Design the arm that carries a drive wheel and a castor of a load-carrying robot and rocks on a pivot between them, so that both stay on the floor. From the wheel's axis, the pivot is 200 mm behind at the same height, in a welded hub 42 mm across; the castor swivels 355 mm behind, under a 100 × 130 mm pad whose top is 25 mm above the axis, with its wheels 25 mm off the swivel. The wheel's reducer has a 72 mm pilot and eight M8 threads on a 92 mm circle, the first 22.5° above the level; the wheel's inner face, hollowed 10 mm deep within 144 mm to clear the screws' heads, is 22 mm out from the reducer's face, and the castor's swivel 46 mm in from it. Rubber buffers 30 mm across and 10 high stand on a floor 55 mm below the pivot, 70 mm to each side of it, and must stop the arm at 3°. The floor is cut away under the arm from 45 mm behind the wheel's axis to 86 mm ahead of it. The pivot bears up to 4.2 kN, and the castor up to 2.8 kN while the wheel drives. 1,600 a year.

Everything the arm joins can lie against one upright plate, so it is laser-cut from 15 mm S355, which leaves 7 mm to the wheel. Hub and castor pad are welded to it, and only then is the reducer's pilot bored, so that welding can't pull it out of place.

The underside is flat for 85 mm behind the pivot, to a corner of 8 mm radius, and all the way forward to the reducer's boss, 40.5 mm below the pivot. From there it meets the buffers' edges at 3°. The front is a round boss of 58 mm radius about the reducer's screws.

The weakest section is the neck ahead of the pad, 33 mm high. It is worst loaded when the castor's wheels stand inward: 2.8 kN × 62 mm bends it with 64 MPa, and 2.8 kN × 78.5 mm twists it with about 120 MPa of shear. Together that is some 215 MPa, against a yield of 355.

The part in CadQuery (millimetres):

```python
"""Rocker. x runs forward from the wheel's axis, y up from the ground, 90 mm below that axis; z is the plate's thickness."""

import math
import cadquery as cq


def cos(angle):
    return math.cos(math.radians(angle))


def tan(angle):
    return math.tan(math.radians(angle))


LEAD = 0.5
CLEAR = {3: 3.4, 4: 4.5, 5: 5.5, 6: 6.6, 8: 9, 10: 11}  # ISO 273, medium
BASE_Z, BASE_T = 25, 10
FLOOR = BASE_Z + BASE_T
WHEEL_R = 90
SWING = 3  # degrees each way
PIVOT_X = -200
PIVOT_Z = 90
ARM_T = 15
ARM_TOP = 148
ROCKER_BOSS = 58
HUB_D = 42
BUFFER_D = 30
BUFFER_H = 10
BUFFER_OFF = 70
BELLY_L = BUFFER_OFF + BUFFER_D / 2 + 8  # the low underside ends so far behind the pivot, its corner's 8 mm radius included
BELLY = (PIVOT_Z - FLOOR - BUFFER_H - (BUFFER_OFF + BUFFER_D / 2 - 1) * tan(SWING)) * cos(SWING)  # an arm's underside, below its pivot
CASTOR_H = 105
REAR_CASTOR = (-355, 262)
PAD_L = 100
PAD_T = 10
PAD_TOP = CASTOR_H + PAD_T
DRIVE_PILOT = 72
DRIVE_PCD = 92
WELD_GAP = 0.3  # of a laser-cut hole, over the hub or tube that is welded into it


tail, belly = REAR_CASTOR[0] - PAD_L / 2 + 10, PIVOT_Z - BELLY
boss_x = -math.sqrt(ROCKER_BOSS**2 - (WHEEL_R - belly) ** 2)  # where the underside meets the boss

rocker = (
    cq.Workplane("XY")
    .polyline([
        (0, ARM_TOP),
        (tail + 90, ARM_TOP),
        (tail, PAD_TOP + 15),
        (tail, PAD_TOP),
        (PIVOT_X - BELLY_L, PAD_TOP),
        (PIVOT_X - BELLY_L, belly),
        (boss_x, belly),
    ])
    .threePointArc((ROCKER_BOSS, WHEEL_R), (0, ARM_TOP))
    .close()
    .extrude(ARM_T)
    .edges("|Z")
    .filter(lambda e: tail + 1 < e.Center().x < -1)
    .fillet(8)
)

rocker = (
    rocker.faces(">Z")
    .workplane(origin=(0, WHEEL_R, 0))
    .hole(DRIVE_PILOT)
    .polarArray(DRIVE_PCD / 2, 22.5, 360, 8)
    .hole(CLEAR[8])
    .faces(">Z")
    .workplane(origin=(PIVOT_X, PIVOT_Z, 0))
    .hole(HUB_D + WELD_GAP)
)

rocker = (
    rocker.edges("%CIRCLE")
    .filter(lambda e: abs(2 * e.radius() - DRIVE_PILOT) < 1e-4)
    .chamfer(LEAD)
)

result = rocker
```
